Two of these hold down the front end of a battery drawer that slides into a mobile robot from behind. The drawer's floor is 2 mm sheet lying on a 5 mm steel base plate. It has two open slots, 9.6 mm wide and 70 mm apart, which run in around the parts. The plate has an M5 thread at each centre. Once home, the pack's front face stands 16 mm behind the centres. Drawer and pack weigh about 6 kg, and a jolt may lift each part with 50 N. The drawer must slide in and out freely with the parts fully tightened. We need 200 a year, for dry indoor use.

The drawer must slide while the fixing stays tight, so the clamping force has to bypass the sheet. A headed button does that: its neck stands on the plate and takes the screw's force, and its head only overhangs the drawer.

The neck is 2.4 mm high over a 2 mm sheet, which leaves 0.4 mm of lift. At 9 mm diameter it has 0.3 mm a side in the 9.6 mm slot. The head is 18 mm across, so it laps the sheet by 4.2 mm on each side, and its 9 mm radius stays 7 mm clear of the pack. It is 2.6 mm thick.

A plain 5.5 mm hole takes an M5 screw from above, which leaves a 1.75 mm wall in the neck. The part is 5 mm high in all, turned from free-cutting steel bar and zinc plated. The 0.3 mm chamfers take the sharp outer edges off the top of the head and the foot of the neck. The rim under the head, where the sheet slides in, and both mouths of the hole have none and must be deburred.

The part in CadQuery (millimetres):

```python
"""Tray button, drawn head down: z runs from the top of the head to the foot of the neck, which stands on the plate."""

import cadquery as cq

TRAY_NECK = 9
BRACKET_T = 2  # sheet of the drawer's floor
TRAY_BUTTON_L = 5
HEAD_T = TRAY_BUTTON_L - BRACKET_T - 0.4

result = (
    cq.Workplane("XY")
    .circle(18 / 2)
    .extrude(HEAD_T)
    .faces(">Z")
    .workplane()
    .circle(TRAY_NECK / 2)
    .extrude(TRAY_BUTTON_L - HEAD_T)
    .faces("<Z or >Z")
    .edges()
    .chamfer(0.3)
    .faces(">Z")
    .workplane()
    .hole(5.5)
)
```
